Here is the pulley that drives one side of a pool robot. It turns on a fixed sleeve, and a square-ended link through the sleeve turns it.

Datum: face of the sleeve's flange, z outward, in mm. The sleeve is 22.4 across at z 0 and 22.0 at its end, z 16.8. The link's square, 9.2 across flats and slightly tapered, stands out from z 16.8 to 25.8. A cover closes the space at z 26.3.

The belt is T5, 16 wide, and lies from z 2.8 to 18.8. It wraps the pulley by about 150 degrees. Other wheels stop it from moving outward, and flanges on the roller pulleys stop it moving inward there, but nothing yet does so at this pulley. The link turns at 46 rpm, and the 27-tooth roller pulleys should turn at 34 rpm.

Torque is 2 N m, with peaks of 3.2. Everything runs in water with sand. 60,000 a year.

The speeds fix the teeth: 27 x 34 / 46 = 20. That makes the pulley 31 mm across its tips. At 150 degrees about eight teeth are engaged, and at the 3.2 N m peak (200 N of belt pull) each carries 25 N.

The pulley is a cup over the sleeve, so the belt pulls straight above its bearing and doesn't tip it. The bore is 22.7 mm with the sleeve's taper, 0.15 mm clear all round, and 2.6 mm of wall remains under the tooth gaps. The cup's end has a nose with a square socket of 9.4 mm, loose enough for a link that stands slightly askew.

A flange 2 mm thick and 37 mm across stops the belt on the inner side. The outer side stays open, so the belt slides on. Between the sleeve's flange and the cover the pulley has 0.6 mm of end play.

Acetal runs well in water and holds its tooth shape. Teeth, bore and square come straight from the injection mould.

The part in build123d (millimetres):

```python
"""Drive pulley. A cup that turns on its sleeve, straight under the belt; the link drives it by the square in its end.

z runs outward from the robot's middle plane; the datum, the face of the sleeve's flange, lies at z = 186.2.
"""

import math
from build123d import *

WALL = 2.5  # usual wall
DRAFT = 1  # degrees
SEAT_DRAFT = 0.6  # in holes and on spigots
EAR_X1 = 184.5
PITCH, BELT_X0, BELT_W = 5, 189, 16
BELT_LAND = 0.42
DRIVE_TEETH = 20
DRIVE_POST_X = 203
DRIVE_BUSH_R = 11.2
LINK_D = 13.2
LINK_SQUARE = 9.2
LINK_X1 = 212
WAYS = {"x": lambda u, v, w: Vector(w, u, v), "y": lambda u, v, w: Vector(u, w, v), "z": lambda u, v, w: Vector(u, v, w)}
Z = Vector(0, 0, 1)


def lean(length, draft=DRAFT):
    return abs(length) * math.tan(math.radians(draft))


def polar(r, degrees):
    return r * math.cos(math.radians(degrees)), r * math.sin(math.radians(degrees))


def rect(u0, u1, v0, v1, r=0):
    return [(u0, v0, r), (u1, v0, r), (u1, v1, r), (u0, v1, r)]


def centred(u, v, r=0):
    return rect(-u, u, -v, v, r)


def set_in(corners, inset):
    """The corners of an outline moved inward, each as (point, radius, way in, way out, turn)."""
    points = [Vector(c[0], c[1]) for c in corners]
    sense = math.copysign(1, sum(a.cross(b).Z for a, b in zip(points, points[1:] + points[:1])))
    out = []
    for k, corner in enumerate(corners):
        into, away = (points[k] - points[k - 1]).normalized(), (points[(k + 1) % len(points)] - points[k]).normalized()
        turn = math.atan2(into.cross(away).Z, into.dot(away))
        radius = max(corner[2] - inset * math.copysign(1, turn * sense), 0.3) if len(corner) > 2 and corner[2] else 0
        out.append((points[k] + Z.cross(into + away) * (sense * inset / (1 + into.dot(away))), radius, into, away, turn))
    return out


def outline(axis, corners, level, inset=0):
    """A closed wire of lines and arcs, square to the axis."""
    def place(p):
        return WAYS[axis](p.X, p.Y, level)

    runs = []
    for point, radius, into, away, turn in set_in(corners, inset):
        leg = radius * math.tan(abs(turn) / 2)
        crest = point + (away - into).normalized() * (radius / math.cos(turn / 2) - radius) if radius else None
        runs.append((place(point - into * leg), place(crest) if radius else None, place(point + away * leg)))
    edges = []
    for (start, crest, end), after in zip(runs, runs[1:] + runs[:1]):
        if crest is not None:
            edges.append(Edge.make_three_point_arc(start, crest, end))
        edges.append(Edge.make_line(end, after[0]))
    return Wire(edges)


def prism(axis, corners, start, end, draft=0, inset=0, edge=0):
    """An outline extruded along the axis; it narrows by the draft toward its end, whose edge may be rounded."""
    first = outline(axis, corners, start, inset)
    if draft:
        solid = Solid.make_loft([first, outline(axis, corners, end, inset + lean(end - start, draft))], ruled=True)
    else:
        solid = Solid.extrude(Face(first), WAYS[axis](0, 0, end - start))
    if edge:
        solid = solid.fillet(edge, solid.faces().sort_by(Axis((0, 0, 0), WAYS[axis](0, 0, end - start)))[-1].edges())
    return solid


def peg(axis, at, d, start, end, draft=0):
    """A round boss or hole along the axis, d across at its start."""
    plane, length = Plane(WAYS[axis](*at, start), z_dir=WAYS[axis](0, 0, end - start)), abs(end - start)
    return Solid.make_cone(d / 2, d / 2 - lean(length, draft), length, plane) if draft else Solid.make_cylinder(d / 2, length, plane)


def turned(*profile, arc=360):
    """A profile (r, z, radius) revolved about z."""
    return Solid.revolve(Face(outline("y", profile, 0)), arc, Axis.Z)


def cut(*solids):
    add(list(solids), mode=Mode.SUBTRACT)


POST_TAPER = lean(DRIVE_POST_X - EAR_X1, SEAT_DRAFT)


def pitch_radius(teeth):
    return teeth * PITCH / (2 * math.pi)


def toothed(teeth):
    """A T5 pulley's rim with its inner flange; a groove faces +y."""
    tip, corners = pitch_radius(teeth) - BELT_LAND, []
    for k in range(teeth):
        for along, r in ((-1.65, tip), (-1.1, tip - 1.5), (1.1, tip - 1.5), (1.65, tip)):
            corners.append(polar(r, 90 + 360 * k / teeth + math.degrees(along / r)))
    return prism("z", corners, BELT_X0 - 0.5, BELT_X0 + BELT_W + 1, 0.55) + peg("z", (0, 0), 2 * tip + 6, BELT_X0 - WALL, BELT_X0 - 0.5)


def link_square(play=0):
    return prism("z", centred(LINK_SQUARE / 2, LINK_SQUARE / 2, 0.6), DRIVE_POST_X, LINK_X1 + 2 * play, SEAT_DRAFT, -play)


bore, mouth, floor, end = DRIVE_BUSH_R + 0.15, BELT_X0 - WALL, DRIVE_POST_X + 0.5, LINK_X1 + 0.2
with BuildPart() as pulley:
    add(toothed(DRIVE_TEETH))
    add(peg("z", (0, 0), LINK_D + 2 * WALL, floor, end, DRAFT))
    cut(turned((0, mouth), (bore + 0.5, mouth), (bore, mouth + 0.5), (bore - POST_TAPER, floor), (0, floor)))
    cut(link_square(0.1), peg("z", (0, 0), LINK_SQUARE + 1.8, floor, floor + 1, 45))

result = pulley.part
```
